Two joints of a robot arm are driven by small servo motors through toothed belts, and both should use the same pulley on the motor. The belts are HTD 5M, 9 mm wide, and run to pulleys of 40 and 30 teeth, for ratios of 1.6 and 1.2. Each motor shaft is 14 mm across and 25 long, with a 5 mm key, and the belt's middle runs 17 mm from the motor's face. The driven pulleys guide the belt on the side away from the motor. Peak torque is 3.8 N m, top speed 4,800 rpm, under a closed cover. That makes 800 a year.

Both ratios give 25 teeth. The pitch radius is 25 × 5 / 2π = 19.9 mm, so the belt pulls with 3.8 / 0.0199 = 190 N at peak. Aluminium 6061-T6 carries that easily and keeps the inertia low.

The blank is turned, 38.6 mm over the teeth, and the grooves are milled. The toothed part is 12 mm wide, which leaves the belt 1.5 mm on each side. One rim, 2 mm thick and 3 mm high, stands toward the motor. The driven pulley guards the other side, so a second rim isn't needed, and the belt slips on from the open end.

The key takes the torque. An M3 set screw only keeps the pulley in line. Its hole starts at the bottom of a groove, and the screw sits below that bottom, clear of the belt. The keyway also lies under a groove, with more than 7 mm of metal between them.

CAD program (CadQuery, mm):

```python
"""Motor pulley. Z runs along the shaft, away from the motor, whose face is at z = -11."""

import math
import cadquery as cq

BELT_PITCH, PITCH_LINE = 5, 0.57  # HTD 5M
GROOVE_DEPTH, GROOVE_R, GROOVE_FLARE, GROOVE_TIP_R = 2.2, 1.6, 7, 0.5  # the HTD 5M groove, for a tooth 2.06 high, R1.49, with R0.43 fillets
MOTOR_TEETH = 25
PULLEY_W = 12
PULLEY_RIM = 2
BORE, KEY = 14, 5
KEYWAY_TOP = BORE / 2 + 2.3
SET_SCREW = 3


def polar(r, angle):
    return r * math.cos(math.radians(angle)), r * math.sin(math.radians(angle))


def flank(radius):
    """One side of the groove on +X: where the root's arc ends, where the tip's arc starts, its middle, and where that meets the rim."""
    along, across = cq.Vector(*polar(1, GROOVE_FLARE)), cq.Vector(*polar(1, GROOVE_FLARE + 90))
    foot = cq.Vector(radius - GROOVE_DEPTH + GROOVE_R, 0) + across * GROOVE_R
    inside = foot + across * GROOVE_TIP_R
    straight = along * (math.sqrt((radius - GROOVE_TIP_R) ** 2 - inside.dot(across) ** 2) - inside.dot(along))
    centre = inside + straight
    middle = centre + (centre.normalized() - across).normalized() * GROOVE_TIP_R
    return [(p.x, p.y) for p in (foot, foot + straight, middle, centre.normalized() * radius)]


radius = round(MOTOR_TEETH * BELT_PITCH / math.tau - PITCH_LINE, 2)
rim, bore = radius + 3, BORE / 2

wheel = (
    cq.Workplane("XZ")
    .polyline([
        (bore, 0.5 - PULLEY_RIM),
        (bore + 0.5, -PULLEY_RIM),
        (rim, -PULLEY_RIM),
        (rim, -0.8),
        (rim - 0.8, 0),
        (radius, 0),
        (radius, PULLEY_W),
        (bore + 0.5, PULLEY_W),
        (bore, PULLEY_W - 0.5),
    ])
    .close()
    .revolve(360, (0, 0), (0, 1))
)

foot, shoulder, middle, tip = flank(radius)
low_foot, low_shoulder, low_middle, low_tip = [(x, -y) for x, y in (foot, shoulder, middle, tip)]
groove = (
    cq.Workplane("XY")
    .moveTo(radius + 1, low_tip[1])
    .lineTo(*low_tip)
    .threePointArc(low_middle, low_shoulder)
    .lineTo(*low_foot)
    .threePointArc((radius - GROOVE_DEPTH, 0), foot)
    .lineTo(*shoulder)
    .threePointArc(middle, tip)
    .lineTo(radius + 1, tip[1])
    .close()
    .extrude(PULLEY_W)
)
grooves = cq.Workplane("XY").polarArray(0, 0, 360, MOTOR_TEETH).eachpoint(lambda place: groove.val().moved(place))

# The DIN 6885 keyway toward +X
keyway = cq.Workplane("XY", origin=(0, 0, -PULLEY_RIM)).box(
    KEYWAY_TOP, KEY, PULLEY_RIM + PULLEY_W, centered=(False, True, False)
)

# A radial tapped hole into the bore, for the set screw that keeps a keyed pulley in line
angle = 360 / MOTOR_TEETH * round(MOTOR_TEETH / 3)
set_screw_hole = (
    cq.Workplane(cq.Plane(origin=(*polar(radius, angle), PULLEY_W / 2), xDir=(0, 0, 1), normal=(*polar(1, angle), 0)))
    .circle(SET_SCREW / 2)
    .extrude(-(radius - bore + 1))
)

result = wheel.cut(grooves).cut(keyway).cut(set_screw_hole)
```
